A quadcopter's slide-in battery has a case and, on top, this lid. Heights are from the seam between them; lengths are from the front end.

- Case outline: 32 mm wide up to 73 mm, then a grip 27 mm wide up to 82 mm.
- Case tongue: 0.6 mm high and 0.5 mm thick, set in 0.5 mm from the outline.
- Cells: 29 mm wide, from 9.5 to 70.5 mm, top at 7.1 mm. They swell with age.
- Plug: 10 × 5 mm, on the seam in the middle of the front end. Its protection board is 24 mm wide and stands upright from 3 to 4 mm, top at 8.3 mm.
- Two case bosses on the centre line, at 6.8 and 76 mm, end at 7.0 mm. They take 1.4 × 4.5 mm screws with heads 1.2 mm high.
- Bay: 32.4 mm wide, roof at 9.7 mm and ending at 76 mm.
- A latch under the case holds the pack in the bay. The thumb lifts it, and finger and thumb pull the pack out by its grip.
- 100,000 a year.

The lid has to cover the cells, leave them room to swell and still slide under the bay's roof. I make it 9.4 mm high with 1.0 mm walls. That leaves 0.3 mm under the roof and 1.3 mm over the cells. Over the protection board a flat ceiling would leave 0.1 mm, which is too little: boards are cut to 0.1 or 0.2 mm, and a high one would hold the seam open. So the lid's ceiling has a groove over the board, 25 × 2 mm and 0.2 mm deep. That gives the board 0.3 mm and leaves 0.8 mm of plastic above it. ABS, injection moulded and gated at the seam, suits such a shallow box.

Its rim has a step 0.65 mm high that takes the case's tongue, so the two halves line up and the joint is covered. A notch 10.1 mm wide and 5.2 mm high lets the plug out. If it were 5.0 mm high, no more than the plug, a plug slightly over size would hold the seam open.

Both screws stand beyond the ends of the cells. Their heads sink 1.3 mm into the top, so nothing rubs on the roof. Under each head 1.1 mm of plastic rests on the case's boss.

For the pull, the grip has three upright ribs on each side. A cross ridge, 22 mm long and 0.8 mm high, gives the finger something to draw on. It stands behind the end of the roof, where there is room for it.

CAD program (CadQuery, mm):

```python
"""Battery lid, placed as in the quadcopter: the seam is at z = 33.3, the front end at y = -9, and the grip points to +y.
The finger pulls on the ridge while the thumb lifts the latch under the case: one pinch frees the pack and draws it out."""

import math
import cadquery as cq

DRAFT = 1.0  # the grip's ribs
RIB_DRAFT = 0.6  # the plug's notch
WALL = 1.1  # under the screws' heads
THIN = 1.0
SMALL_CLEAR = 1.6
SMALL_HEAD = 3.1
PACK_HALF, PACK_Y, PACK_Z, PACK_SEAM = 16.0, (-9, 64), (23.8, 42.7), 33.3
PACK_GRIP_HALF, PACK_END, PACK_RIBS = 13.5, 73, (66, 68, 70)  # the ribbed end by which the pack is pinched and drawn out
PACK_SCREWS, PACK_SCREW_Z = (-2.2, 67), 41.4  # close the lid, before and behind the cells
PLUG = (10.0, 5.0)
PLUG_Z = PACK_SEAM + PLUG[1] / 2


def pack_plan(z, inset=0):
    """The pack's outline at height z, moved inward by inset."""
    x, grip = PACK_HALF - inset, PACK_GRIP_HALF - inset
    front, back, end = PACK_Y[0] + inset, PACK_Y[1] - inset, PACK_END - inset
    r, shoulder, root = 2 - inset, 1.7 - inset, 0.4 + inset
    return (
        cq.Workplane("XY", origin=(0, 0, z))
        .moveTo(r - x, front)
        .lineTo(x - r, front)
        .radiusArc((x, front + r), -r)
        .lineTo(x, back - shoulder)
        .radiusArc((x - shoulder, back), -shoulder)
        .lineTo(grip + root, back)
        .radiusArc((grip, back + root), root)
        .lineTo(grip, end - r)
        .radiusArc((grip - r, end), -r)
        .lineTo(r - grip, end)
        .radiusArc((-grip, end - r), -r)
        .lineTo(-grip, back + root)
        .radiusArc((-grip - root, back), root)
        .lineTo(shoulder - x, back)
        .radiusArc((-x, back - shoulder), -shoulder)
        .lineTo(-x, front + r)
        .radiusArc((r - x, front), -r)
        .close()
    )


def pack_skin(wall=0):
    """The lid's outside; with a wall, the room in it."""
    end = PACK_Z[1] - wall
    levels = [(PACK_SEAM - (1 if wall else 0), wall), (end - 0.4, wall + 0.15), (end, wall + 0.5)]
    return cq.Workplane(obj=cq.Solid.makeLoft([pack_plan(*level).val() for level in levels], True))


def pack_ribs():
    return (
        cq.Workplane("XY", origin=(0, 0, PACK_SEAM))
        .pushPoints([(side * (PACK_GRIP_HALF - 0.2), y) for side in (1, -1) for y in PACK_RIBS])
        .circle(1.4 / 2)
        .extrude(PACK_Z[1] - 1 - PACK_SEAM, taper=DRAFT)
    )


def pack_ridge():
    return (
        cq.Workplane("XY", origin=(0, PACK_END - 1.5, PACK_Z[1] - 0.2))
        .placeSketch(cq.Sketch().rect(22, 1.4).vertices().fillet(0.6))
        .extrude(1.0, taper=10)
    )


def plug_notch():
    """Higher than the plug, so that one slightly over size doesn't hold the seam open."""
    tip = PLUG_Z + PLUG[1] / 2 + 0.2
    high = tip - PACK_SEAM
    spread = 2 * high * math.tan(math.radians(RIB_DRAFT))
    return (
        cq.Workplane("XY", origin=(0, PACK_Y[0], PACK_SEAM))
        .rect(PLUG[0] + 0.1 + spread, 4 + spread)
        .workplane(offset=high)
        .rect(PLUG[0] + 0.1, 4)
        .loft(ruled=True)
    )


def board_groove():
    """Room in the ceiling for a protection board that is cut a little high."""
    ceiling = PACK_Z[1] - THIN
    return cq.Workplane("XY", origin=(0, PACK_Y[0] + 3.5, ceiling - 0.1)).rect(25, 2).extrude(0.3)


def pack_step(high, inset):
    """The step at the seam: the room for the case's tongue."""
    return pack_plan(PACK_SEAM, inset).extrude(high)


screws = [(0, y) for y in PACK_SCREWS]
bosses = (
    cq.Workplane("XY", origin=(0, 0, PACK_SCREW_Z - WALL))
    .pushPoints(screws)
    .circle(SMALL_HEAD / 2 + THIN)
    .extrude(PACK_Z[1] - 0.5 - (PACK_SCREW_Z - WALL))
)

lid = (
    pack_skin()
    .union(pack_ribs())
    .union(pack_ridge())
    .cut(pack_skin(THIN))
    .cut(pack_step(0.65, THIN / 2 - 0.05))
    .cut(plug_notch())
    .cut(board_groove())
    .union(bosses)
    .copyWorkplane(cq.Workplane("XY", origin=(0, 0, PACK_Z[1])))
    .pushPoints(screws)
    .cboreHole(SMALL_CLEAR, SMALL_HEAD, PACK_Z[1] - PACK_SCREW_Z)
)

result = lid
```
